An operator swings a control pendant towards himself by a grip on its side. Please design the grip. Two plastic brackets hold it upright. Each is 30 mm high with a through bore of 20.4 mm, and their middles are 196 mm apart. In the middle of each bracket an M4 screw comes in from the side and reaches 9 mm past the bore's surface. It has to keep the grip from sliding and turning.

Allow for a pull of 200 N in the middle. Hands are often gloved and sometimes wet. The pendant is 300 mm high, and the grip should not stand out above or below it. Two per pendant, 120 a year.

A plain round bar is enough. The brackets ask for 20 mm, which is also comfortable to hold, and between them 166 mm stay free for a gloved hand.

At 200 N in the middle, the bar bends with 9.8 N m, or 12 MPa. A tube would carry that too, but the screws need thread, and a solid bar has it anywhere. So I use drawn 6061-T6, which comes to size and needs no turning along its length.

It is sawn to 236 mm. That leaves 5 mm beyond each bracket and stays well within the pendant's height. Both ends have a 2 mm chamfer, which also helps the bar into the bores. Two M4 holes, 20 mm from the ends, are tapped 11 mm deep for screws that reach 9. The bar is left bare.

CAD program (OpenSCAD, mm):

```openscad
// Pendant handle.

$fn = 96;

PITCH = 0.7;        // ISO coarse thread, M4
DRILL_POINT = 0.3;  // length of a 118 degree point, in diameters

PENDANT_H = 300;
RAIL_D = 20;
RAIL_L = 236;
BRACKET_Z = [52, 248];

THREAD_D = 4;
THREAD_DEPTH = 11;
CHAMFER = 2;
eps = 0.01;

// A half section, as [diameter, z], revolved about z.
module spin(points) {
    rotate_extrude()
        polygon([for (p = points) [p[0] / 2, p[1]]]);
}

// A blind tapped hole, going up along z from the origin.
module tapped(d, pitch, depth) {
    // The tap drill, and how deep it goes.
    core_d = d - pitch;
    core_depth = depth + 1.7 * pitch;

    spin([
        [0, -eps],
        [d, -eps],
        [d, depth],
        [core_d, depth],
        [core_d, core_depth],
        [0, core_depth + DRILL_POINT * core_d]
    ]);
}

difference() {
    spin([
        [0, 0],
        [RAIL_D - 2 * CHAMFER, 0],
        [RAIL_D, CHAMFER],
        [RAIL_D, RAIL_L - CHAMFER],
        [RAIL_D - 2 * CHAMFER, RAIL_L],
        [0, RAIL_L]
    ]);

    for (z = BRACKET_Z)
        translate([0, RAIL_D / 2, z - (PENDANT_H - RAIL_L) / 2])
            rotate([90, 0, 0])
                tapped(THREAD_D, PITCH, THREAD_DEPTH);
}
```
